One piece inside the base of a desktop dispensing robot carries the moving table's guides and belt drive and ties the side walls together; with x from the middle and y from the front wall, it rests on ledges from x = ±160 to the walls at ±185, which have M5 threads at x = ±168, y = 70, 190, 310 and 430, and 6 mm dowel holes at y = 367.5. It takes two rails, 15 mm wide and 440 long, at x = ±52 about y = 230 with M3 screws every 40 mm, a 57.2 mm square motor hanging through at y = 413, an idler at y = 48.5 and end stops at x = ±88, y = 25.5 and 434.5, and it clears a stop button and its leads at x = 143 up to y = 40. M4 screws hold the motor's bridge at x = ±14, y = 377.5 and 448.5, the idler's riser at x = ±17, four posts under the slotted deck at x = ±106, y = 165 and 295, and, from below, an earth lead at x = -100, y = 414. Each stop has two M6 screws, 11 mm to either side of its middle; a home switch at x = 99, y = 80 has two M3 screws 17 mm apart along y, and between them its lead goes down through a 5.5 mm hole. The loaded table weighs 135 N, may sag 0.1 mm and hits two stops with 2.8 kN; fitters can't align rails, and the yearly need is 300.

Sag sets the thickness. I take a 100 mm wide strip, simply supported at the ledge screws, with half of 135 N on each rail 116 mm inside them. In 10 mm steel it sags about 0.05 mm; at 6 mm it would be 0.25 mm. Mild steel also gives the M3 rail screws and the M6 stop screws sound threads.

The outline is laser-cut, 352 x 441 mm, with a 60 mm square window for the motor and a 63 x 30 mm notch at the front right for the stop button. Then the rail seats are milled, 1 mm deep and 17 mm wide. The left rail lies against its seat's outer shoulder, which makes it the reference. The right one has 1 mm of room on each side, so its seat never binds it; the 3.4 mm holes round its M3 screws let it shift 0.2 mm each way to follow the blocks. Two reamed 6 mm holes, one at each side, take the dowels that hold both side walls at the same y, so that whatever spans them there lies square to the rails.

The part in OpenSCAD (millimetres):

```openscad
// Base plate. Carries the Y rails and drive. z = 0 is the bench; the ledges' top is at z = 60

$fn = 96;
HOLE_FN = 32;
eps = 0.01;

XY_STROKE = 300;
OVERRUN = 1.5;
NEEDLE_Y = 230;
LEDGE_TOP = 60;
LEDGE_SCREW_X = 168;
PLATE_T = 10;
PLATE_HALF = 176;
PLATE_Y = [15, 456];
SEAT = 1;  // depth of a rail's seat
PLATE_TOP = LEDGE_TOP + PLATE_T;
DECK_POST_X = 106;  // four posts carry the deck beside its slot
DECK_POST_Y = [165, 295];
STOP_X = 143;
MOTOR_RECESS = 60;
EAR_X = 35.5;
EAR_Y = 14;
SENSOR_SCREW = 8.5;
LEAD_HOLE = 5.5;  // for a home switch's lead in its bush
BUMPER_L = 25;
MGN15_WIDTH = 15;  // MGN15H
MGN15_PITCH = 40;
Y_RAIL_X = 52;
Y_RAIL_L = 440;
Y_IDLER = 48.5;
Y_MOTOR = 413;
Y_SENSOR_X = 99;
Y_BUMPER_X = 88;
SHOE_LUG = [97, 36];
STOP_BLOCK = [36, 20, 27];
STOP_SCREW_X = 11;
UPRIGHT_BOLT_Y = [342, 393];
PLATE_EARTH = [-100, 414];
CLEARANCE_M5 = 5.5;
DOWEL_PRESS = 0.02;  // a dowel is pressed into one piece, and slips into the other
DOWEL_D = 6 - DOWEL_PRESS;
LEAD_IN = 0.3;

function pm(size) = [-size, size];
function about(middle, size) = [middle - size / 2, middle + size / 2];
function row(middle, pitch, count) = [for (k = [0 : count - 1]) middle + (k - (count - 1) / 2) * pitch];
function rail_holes(pitch, length, middle = 0) = row(middle, pitch, floor((length - 10) / pitch) + 1);

PLATE_SCREW_Y = [70, 190, 310, 430];
UPRIGHT_DOWEL_Y = (UPRIGHT_BOLT_Y[0] + UPRIGHT_BOLT_Y[1]) / 2;
Y_STOP_Y = about(NEEDLE_Y, XY_STROKE + SHOE_LUG[1] + 2 * (OVERRUN + BUMPER_L) + STOP_BLOCK[1]);
Y_HOME = NEEDLE_Y - XY_STROKE / 2;
RISER_SCREW_X = 17;
Y_SEATS = [
    [-Y_RAIL_X - MGN15_WIDTH / 2, -Y_RAIL_X + MGN15_WIDTH / 2 + 2],  // the left rail lies against a shoulder
    about(Y_RAIL_X, MGN15_WIDTH + 2)
];

// A hole at every crossing of xs and ys.
module holes(xs, ys, d) {
    for (x = xs, y = ys)
        translate([x, y])
            circle(d = d, $fn = HOLE_FN);
}

module plate_holes() {
    // side
    holes(pm(LEDGE_SCREW_X), PLATE_SCREW_Y, CLEARANCE_M5);
    // dowel: they hold both side walls at the same y
    holes(pm(LEDGE_SCREW_X), [UPRIGHT_DOWEL_Y], DOWEL_D);
    // rail
    holes(pm(Y_RAIL_X), rail_holes(MGN15_PITCH, Y_RAIL_L, NEEDLE_Y), 3);
    // sensor
    holes([Y_SENSOR_X], about(Y_HOME, 2 * SENSOR_SCREW), 3);
    // lead
    holes([Y_SENSOR_X], [Y_HOME], LEAD_HOLE);
    // motor
    holes(pm(EAR_Y), about(Y_MOTOR, 2 * EAR_X), 4);
    // riser
    holes(pm(RISER_SCREW_X), [Y_IDLER], 4);
    // stop
    holes([for (x = pm(Y_BUMPER_X), side = pm(STOP_SCREW_X)) x + side], Y_STOP_Y, 6);
    // post
    holes(pm(DECK_POST_X), DECK_POST_Y, 4);
    // earth
    holes([PLATE_EARTH[0]], [PLATE_EARTH[1]], 4);
}

module base_plate_outline() {
    front = PLATE_Y[0];
    rear = PLATE_Y[1];
    difference() {
        // outer corners 4, the inner one 6
        offset(r = 4) offset(delta = -4)
            offset(r = -6) offset(delta = 6)
                polygon([
                    [-PLATE_HALF, front],
                    [STOP_X - 30, front],
                    [STOP_X - 30, front + 30],
                    [PLATE_HALF, front + 30],
                    [PLATE_HALF, rear],
                    [-PLATE_HALF, rear]
                ]);
        translate([0, Y_MOTOR])
            offset(r = 4)
                square(MOTOR_RECESS - 2 * 4, center = true);
    }
}

module rail_seats() {
    for (seat = Y_SEATS)
        translate([seat[0], PLATE_Y[0] - eps, PLATE_TOP - SEAT])
            cube([seat[1] - seat[0], PLATE_Y[1] - PLATE_Y[0] + 2 * eps, SEAT + eps]);
}

module dowel_lead_ins() {
    for (x = pm(LEDGE_SCREW_X))
        translate([x, UPRIGHT_DOWEL_Y, PLATE_TOP - LEAD_IN - eps])
            cylinder(r1 = DOWEL_D / 2 - eps, r2 = DOWEL_D / 2 + LEAD_IN + eps, h = LEAD_IN + 2 * eps, $fn = HOLE_FN);
}

difference() {
    translate([0, 0, LEDGE_TOP])
        linear_extrude(PLATE_T)
            difference() {
                base_plate_outline();
                plate_holes();
            }
    union() {
        rail_seats();
        dowel_lead_ins();
    }
}
```
